- Holds a safety laser scanner at a corner of a mobile robot, hanging by its top.
- Datum: the scanner's upright axis, x pointing out of the corner, z from the ground.
- Scanner: 0.65 kg, body 70 × 70 mm, top face at z = 250 with two M5 threads at x = 0, y = ±15. Its window lies between z = 172 and 205.
- It sees 275 degrees, centred on +x. Only the 85 degrees behind it may be blocked.
- Base: a flat steel face at z = 108, with M5 threads at x = -62, y = ±14.
- A cover lies above, at z = 323.
- Vertical shocks of 5 g from floor joints; dry and indoors.
- 400 a year.
- The scanner needs a little adjustment in its plane.

The support has to climb past the scanner's window, so it must hide in the blind sector. A 50 mm wide web, 39 mm behind the axis, covers 2 × atan(25/39) = 65 degrees of the 85 allowed.

That makes a Z of one strip: a foot on the base, the web, and a top that reaches over the scanner. It is laser-cut from 3 mm mild steel, bent twice and powder-coated. The web stands 4 mm behind the body, which equals the inside bend radius, so the scanner's top still lies flat.

At 5 g the scanner pulls with 32 N at 39 mm, or 1.2 N m. The web's section modulus is 50 × 3² / 6 = 75 mm³, which gives 17 MPa.

All four holes are 6.6 mm for M5 screws. That leaves 0.8 mm each way at the foot, and as much at the top. The scanner is set back at the foot only: moved back under the top, its rear edge would ride up the bend and tilt it.

CAD program (build123d, mm):

```python
"""Lidar bracket. About the lidar's axis, x pointing out of the corner; its web stands in the lidar's blind sector."""

import math
from build123d import *

def pm(size):
    return (-size, size)


def grid(firsts, seconds):
    return [(a, b) for a in firsts for b in seconds]


CLEAR = {3: 3.4, 4: 4.5, 5: 5.5, 6: 6.6, 8: 9, 12: 13.5}
CASTER_H = 100
BRIDGE_T = 8
BRIDGE_TOP = CASTER_H + BRIDGE_T
LIDAR_TOP = 250
LIDAR_FOOT_SCREWS = grid([-62], pm(14))
LIDAR_SCREWS = grid([0], pm(15))
BRACKET_T = 3
WAYS = {"+x": (1, 0, 0), "-x": (-1, 0, 0), "+y": (0, 1, 0), "-y": (0, -1, 0), "+z": (0, 0, 1), "-z": (0, 0, -1)}
CUT = Mode.SUBTRACT
HANGING = (Align.CENTER, Align.CENTER, Align.MAX)


def frame(origin, z, x=None):
    """A place whose z and x axes point the named ways."""
    return Plane(origin=origin, z_dir=WAYS[z], x_dir=WAYS[x or ("+y" if z[1] == "x" else "+x")]).location


def spots(way, level, points):
    """Places for holes and screws on the face at that level which looks that way; a point gives the other two coordinates."""
    k = "xyz".index(way[1])
    return [frame((*p[:k], level, *p[k:]), way) for p in points]


def bore(places, d, depth, mode=CUT):
    with Locations(*places):
        Cylinder(d / 2, depth, align=HANGING, mode=mode)


def folded(points, t, r):
    """The section of a bent sheet: one skin runs through the points, the metal lies to their left, and r is the inside radius."""
    points = [Vector(p) for p in points]
    ways = [(b - a).normalized() for a, b in zip(points, points[1:])]
    lefts = [Vector(-w.Y, w.X) for w in ways]
    edges, ends = [], []
    for off in (0, t):
        at = points[0] + lefts[0] * off
        ends.append(at)
        for corner, a, b, left_a, left_b in zip(points[1:], ways, ways[1:], lefts, lefts[1:]):
            radius = r + t if a.cross(b).Z > 0 else -r
            centre = corner - a * abs(radius) * math.tan(math.radians(a.get_angle(b)) / 2) + left_a * radius
            arc = [centre - n * (radius - off) for n in (left_a, (left_a + left_b).normalized(), left_b)]
            edges += [Edge.make_line(at, arc[0])] if (arc[0] - at).length > 1e-6 else []
            edges.append(Edge.make_three_point_arc(*arc))
            at = arc[2]
        ends.append(points[-1] + lefts[-1] * off)
        edges.append(Edge.make_line(at, ends[-1]))
    return Face(Wire([*edges, Edge.make_line(ends[0], ends[2]), Edge.make_line(ends[1], ends[3])]))


with BuildPart() as bracket:
    section = folded([(-76, BRIDGE_TOP), (-39, BRIDGE_TOP), (-39, LIDAR_TOP), (18, LIDAR_TOP)], BRACKET_T, BRACKET_T + 1)
    extrude(Plane.XZ * section, 25, both=True)
    bore(spots("+z", BRIDGE_TOP + BRACKET_T, LIDAR_FOOT_SCREWS) + spots("+z", LIDAR_TOP + BRACKET_T, LIDAR_SCREWS), CLEAR[6], BRACKET_T)

result = bracket.part
```
